In a toy crane's gearbox, this gear takes the drive from an intermediate gear and turns the worm shaft.

Requirements, measured forward along the shaft from the front face of its 3.6 mm flange:

- Shaft 2 mm in diameter, knurled in front of the flange.
- Driving pinion: 14 teeth, module 0.5, 20 degrees, shift +0.2, at 1.8 to 4.8 mm, axis 10.5 mm away; reduction 2:1.
- On the pinion's axis a wheel 14.8 mm across fills -0.5 to 1.8 mm. Both float 0.2 mm either way.
- A fixed thrust face, 5 mm across, lies at 5.0 mm in the shaft's middle position. The shaft may float 0.1 mm either way.
- Torque up to 8 mN m; thrust up to 6.4 N toward that face.
- Housing wall 8 mm from the axis.
- 3,000 a year, used indoors.

Twenty-eight teeth give the 2:1, with a shift of -0.2 to suit the pinion. The wheel beside that pinion reaches to 3.1 mm from this shaft's axis, so the gear can't have full diameter over its whole length. It starts as a 5 mm hub, 2.6 mm long, which passes that wheel with 0.6 mm to spare. The teeth follow, 2.3 mm wide, opposite the pinion.

The total length is 4.9 mm. Pressed home against the flange, the gear leaves 0.1 mm to the thrust face, and so sets the shaft's float without a shim. Forward thrust passes from the flange through the gear into that face.

I mould it in acetal for dry running. The bore is 1.98 mm on the knurl, which carries the torque, so the press can stay light; a 0.3 mm chamfer starts it straight. At 14.8 mm across the teeth, it clears the housing wall by 0.6 mm.

The model, in build123d:

```python
"""Output gear."""

import math
from build123d import *

PRESS = 0.02                    # of the wheels on their knurls, which carry the torque: the thin acetal hubs stretch 1%
LEAD_IN = 0.3                   # chamfer at the mouth of each pressed bore
AXLE_D = 2
STOP_T = 0.6
PRESS_BORE = AXLE_D - PRESS
HUB_D = 5
MODULE, PRESSURE_ANGLE, BACKLASH = 0.5, 20, 0.14
TIP_ROOM = MODULE / 4
CHAMBER = 7.3                                   # gear room between cover and bulkhead
THRUST_H = 0.8
WORM_FLOAT = 0.2
OUTPUT_L = CHAMBER - 2 * THRUST_H - WORM_FLOAT - STOP_T
BOX_WHEEL = 28
BOX_SHIFT = 0.2
BOX_FACE = 2.3
UP = (Align.CENTER, Align.CENTER, Align.MIN)


def polar(r, degrees):
    return r * math.cos(math.radians(degrees)), r * math.sin(math.radians(degrees))


def gear_outline(teeth, shift=0.0, addendum=MODULE, dedendum=MODULE + TIP_ROOM):
    """Involute spur gear with a tooth on +x."""
    pitch_r, alpha = MODULE * teeth / 2, math.radians(PRESSURE_ANGLE)
    base_r, tip_r, root_r = pitch_r * math.cos(alpha), pitch_r + MODULE * shift + addendum, pitch_r + MODULE * shift - dedendum
    thick = MODULE * (math.pi / 2 + 2 * shift * math.tan(alpha)) - BACKLASH / 2

    def half(r):
        roll = math.acos(min(base_r / r, 1))
        return math.degrees(thick / (2 * pitch_r) + math.tan(alpha) - alpha - math.tan(roll) + roll)

    start, step = max(base_r, root_r), 360 / teeth
    radii = [start + (tip_r - start) * f for f in (0, 0.15, 0.4, 0.7, 1)]
    with BuildLine(mode=Mode.PRIVATE) as tooth:
        for side in (-1, 1):
            Spline([polar(r, side * half(r)) for r in radii])
            if start > root_r:
                Line(polar(root_r, side * half(start)), polar(start, side * half(start)))
        ThreePointArc(polar(tip_r, -half(tip_r)), (tip_r, 0), polar(tip_r, half(tip_r)))
        ThreePointArc(polar(root_r, half(start)), polar(root_r, step / 2), polar(root_r, step - half(start)))
    outline = Face(Wire([edge.rotate(Axis.Z, k * step) for k in range(teeth) for edge in tooth.edges()]))
    return outline if outline.normal_at().Z > 0 else -outline


def mouth(builder):
    """The edges of a wheel's bore in its lowest face."""
    return builder.faces().sort_by(Axis.Z)[0].inner_wires()[0].edges()


with BuildPart() as gear:
    Cylinder(HUB_D / 2, OUTPUT_L - BOX_FACE, align=UP)
    extrude(Plane.XY.offset(OUTPUT_L - BOX_FACE) * gear_outline(BOX_WHEEL, -BOX_SHIFT), amount=BOX_FACE)
    Hole(PRESS_BORE / 2)
    chamfer(mouth(gear), LEAD_IN)

result = gear.part
```
